The last stage of a small planetary steering gearbox ends in this part. It takes the drive from three planets and turns a pinion above.

Heights from the lower bearing's lower face:
- Planets: tops at −6.2, at 14.7 mm from the axis, 120° apart, each on a hardened 5 mm dowel
- Preceding sun: a 3.96 mm pilot rises from −6.2 to −2.2 and needs guiding
- Ring gear: 44.8 mm inside. The fixed flange begins at 0
- Two bearings 6003, bore 17: at 0 to 10 and 12 to 22, with shims between
- Pinion: bore 14.00, at 29.5 to 38, fitted last, with a 5 × 5 × 12 key

Peak torque is 26 N m at 30 rpm. The pinion pushes sideways with 1.03 kN at 34.25. Axial play must be taken out at the bearings. 600 pieces a year.

Torque enters at three pins and leaves at a keyed end. A separate carrier would add a joint at the highest torque in the gearbox, so shaft and carrier are one piece of 42CrMo4, turned.

The carrier is a disc of 40 × 5 mm, clear of the ring gear, with three holes reamed 0.03 mm under the dowels. A 4 mm bore in its underside guides the preceding sun. A 21 mm shoulder, 1 mm high, stops the lower bearing and keeps the disc off the flange.

The journal is ground 0.006 mm over 17 mm. A circlip groove straight above the upper bearing closes the stack, and the shims take up the play. The overhung pinion bends the shaft most in the middle of the upper bearing: 1,032 N × 17.25 mm on 17 mm gives 37 MPa.

The pinion's seat is 14.03 mm for a shrink fit. Its keyway, 3 mm deep, leaves about 11 mm of shaft, or 100 MPa in shear at peak. It runs out at the top.

The model, in CadQuery:

```python
"""Output shaft. One piece with the third carrier.

The model's z = 0 is the disc's underside, 6 mm below the lower bearing's lower face.
Z_ sizes are heights in the whole product, where that bearing face lies at 142.
"""

from math import radians, tan
import cadquery as cq

PRESS = 0.03  # interference of a press fit, on the shaft; off the hole for a bought pin or sleeve
JOURNAL = 0.006  # a turning shaft is ground to k5 under its bearings
KEY_GRIP = 0.02  # a shaft's keyway is P9
MOUTH = 0.3  # chamfer of tapped and reamed holes
EDGE = 0.3  # lead-in chamfer on every outer corner
B6003 = (17, 35, 10)
CIRCLIP_17 = (16.2, 1, 2.3, 3.8, 3.3)  # DIN 471: groove, thickness, back, lug, gap
CLIP_PLAY = 0.1
Z_PLATE, PLATE_T = 159, 5
Z_DECK = Z_PLATE + PLATE_T
PINION_KEY = (5, 12, 3, 2.3)
SPIGOT_L = 1.5
Z_FLANGE = 143.5
Z_PINION = 171.5
Z_PINION_TOP = 180
S_ORBIT_D = 0.7 * (18 + 24)  # module, teeth of sun and planet
S_PLANET_W, S_CARRIER_T, S_CARRIER_D, S_PLAY = 8, 5, 40, 0.2
S_PIN = (5, 12)
S_PILOT = 4
S_PILOT_L = 4
Z_PLANETS = [101 + k * (S_PLANET_W + S_CARRIER_T + 2 * S_PLAY) for k in range(3)]
Z_CARRIERS = [z + S_PLANET_W + S_PLAY for z in Z_PLANETS]
Z_START = Z_CARRIERS[2]
Z_BEARING = Z_FLANGE - SPIGOT_L
OUTPUT_D = 14
CENTRE_HOLE_D = 2.5
Z_PINION_KEY = Z_PINION_TOP - 0.5 - PINION_KEY[1] / 2

top = Z_PINION_TOP - Z_START

# carrier disc, shoulder, bearing journal and pinion seat
shaft = (
    cq.Workplane("XY")
    .circle(S_CARRIER_D / 2)
    .extrude(S_CARRIER_T)
    .edges("%CIRCLE").chamfer(EDGE)
    .faces(">Z").workplane()
    .circle(21 / 2)
    .extrude(Z_BEARING - Z_START - S_CARRIER_T)
    .faces(">Z").edges().chamfer(EDGE)
    .faces(">Z").workplane()
    .circle((B6003[0] + JOURNAL) / 2)
    .extrude(Z_PINION - Z_BEARING)
    .faces(">Z").edges().chamfer(EDGE)
    .faces(">Z").workplane()
    .circle((OUTPUT_D + PRESS) / 2)
    .extrude(Z_PINION_TOP - Z_PINION)
    .faces(">Z").edges().chamfer(EDGE)
)

# pilot bore and planet pin holes, from the underside
pin_hole_d = S_PIN[0] - PRESS
shaft = (
    shaft.faces("<Z").workplane(origin=(0, 0, 0))
    .cskHole(S_PILOT, S_PILOT + 2 * EDGE, 90, S_PILOT_L + 1)
    .faces("<Z").workplane(origin=(0, 0, 0))
    .polarArray(S_ORBIT_D / 2, 0, 360, 3)
    .cskHole(pin_hole_d, pin_hole_d + 2 * MOUTH, 90)
)

centre_depth = CENTRE_HOLE_D / 2 / tan(radians(30))
centre_hole = cq.Workplane(
    obj=cq.Solid.makeCone(0, CENTRE_HOLE_D / 2, centre_depth, pnt=cq.Vector(0, 0, top - centre_depth))
)

clip_groove = (
    cq.Workplane("XY", origin=(0, 0, Z_DECK - Z_START))
    .circle(CIRCLIP_17[0] / 2 + 3)
    .circle(CIRCLIP_17[0] / 2)
    .extrude(CIRCLIP_17[1] + CLIP_PLAY)
)

# the keyway runs out through the shaft's top
run_out = PINION_KEY[0]
keyway = (
    cq.Workplane("YZ", origin=(OUTPUT_D / 2 - PINION_KEY[2], 0, Z_PINION_KEY - Z_START + run_out / 2))
    .slot2D(PINION_KEY[1] + run_out - KEY_GRIP, PINION_KEY[0] - KEY_GRIP, 90)
    .extrude(2 * PINION_KEY[0])
)

result = shaft.cut(centre_hole).cut(clip_groove).cut(keyway)
```
